Fingers turn a pipette's volume setting by this yellow ring, which surrounds the grey thumb button. They may make 18 turns in half a minute, sometimes in wet gloves, and may twist with 0.3 N·m against the lock.

Heights are from the button's flange, 19.2 mm across, on which the ring sits. The thumb pad is 16 mm across, from 2.1 to 3.6 mm up. Beneath it a groove runs in to a core of 8 mm. Two opposite ribs on the flange, 1.4 mm wide and 1.4 mm high, reach a radius of 8.7 mm.

At right angles to the ribs, a loose-ended cross pin of 1.2 x 12 mm lies through the core, 1.05 mm up. The ring must keep it from working out. It goes on last, from above, and stays on through ethanol wipes and steam at 121 °C. Plan for 60,000 a year.

A separate ring gives the second colour and also locks the cross pin in place. PP is elastic enough to snap on and withstands ethanol and steam, so the ring is injection moulded in it.

The ring is 20 mm across and 3.6 mm high, level with the pad's edge. Thirty-six flutes give wet gloves a hold, and the upper edge is rounded by 1.2 mm.

Two barbs, each 3 mm wide, reach 0.4 mm under the pad. They are ramped below, so the ring can be pushed on, and square above, so it doesn't lift off. The mould's halves meet on those square faces, and no slide is needed.

Two slots fit over the ribs with 0.05 mm of play a side. At 0.3 N·m each rib takes 300 / (2 x 8.35) = 18 N on about 1 mm², or 18 MPa.

The barbs stand in line with the pin. It can drift only 1.6 mm, and then still passes right through the 8 mm core.

CAD program (build123d, mm):

```python
"""Colour ring."""

from math import radians, tan
from build123d import *

BASE = (Align.CENTER, Align.CENTER, Align.MIN)
DRAFT = 0.6
PLAY = 0.1
BUTTON_D = 20
PAD_D = 16
GRIP_H = 3.6
GRIP_FLUTES = 36
RIB_T, RIB_R, RIB_H, RING_CATCH_Z = 1.4, 8.7, 1.4, 2  # ribs key the colour ring to the button, barbs hold it on


def post(d, z0, z1, mode=Mode.ADD, draft=DRAFT):
    """A round of diameter d at z0 that narrows toward z1."""
    radii = (d / 2, d / 2 - abs(z1 - z0) * tan(radians(draft)))[::1 if z1 > z0 else -1]
    with Locations((0, 0, min(z0, z1))):
        if draft:
            Cone(*radii, abs(z1 - z0), align=BASE, mode=mode)
        else:
            Cylinder(d / 2, abs(z1 - z0), align=BASE, mode=mode)


def block(width, y0, y1, z0, z1, mode=Mode.ADD):
    with Locations((0, (y0 + y1) / 2, z0)):
        Box(width, abs(y1 - y0), z1 - z0, align=BASE, mode=mode)


def barbs(plane, crest, top, width):
    """Two barbs that face each other, square on top and ramped below."""
    with BuildSketch(plane) as section:
        Polygon((crest, top), (crest, top - 0.5), (crest + 0.7, top - 1.5), (crest + 0.7, top), align=None)
        mirror(about=Plane.YZ)
    extrude(section.sketch, width / 2, both=True)


with BuildPart() as ring:
    post(BUTTON_D, 0, GRIP_H, draft=2)
    fillet(ring.edges().sort_by(Axis.Z)[-1], 1.2)
    post(PAD_D, 0, GRIP_H, Mode.SUBTRACT, 0)
    barbs(Plane.YZ, PAD_D / 2 - 0.4, RING_CATCH_Z, 3)
    block(2 * (RIB_R + PLAY), -(RIB_T + PLAY) / 2, (RIB_T + PLAY) / 2, 0, RIB_H + PLAY, Mode.SUBTRACT)
    with PolarLocations(BUTTON_D / 2 + 0.3, GRIP_FLUTES, 180 / GRIP_FLUTES):
        Cone(0.55, 0.7, GRIP_H, align=BASE, mode=Mode.SUBTRACT)

result = ring.part
```
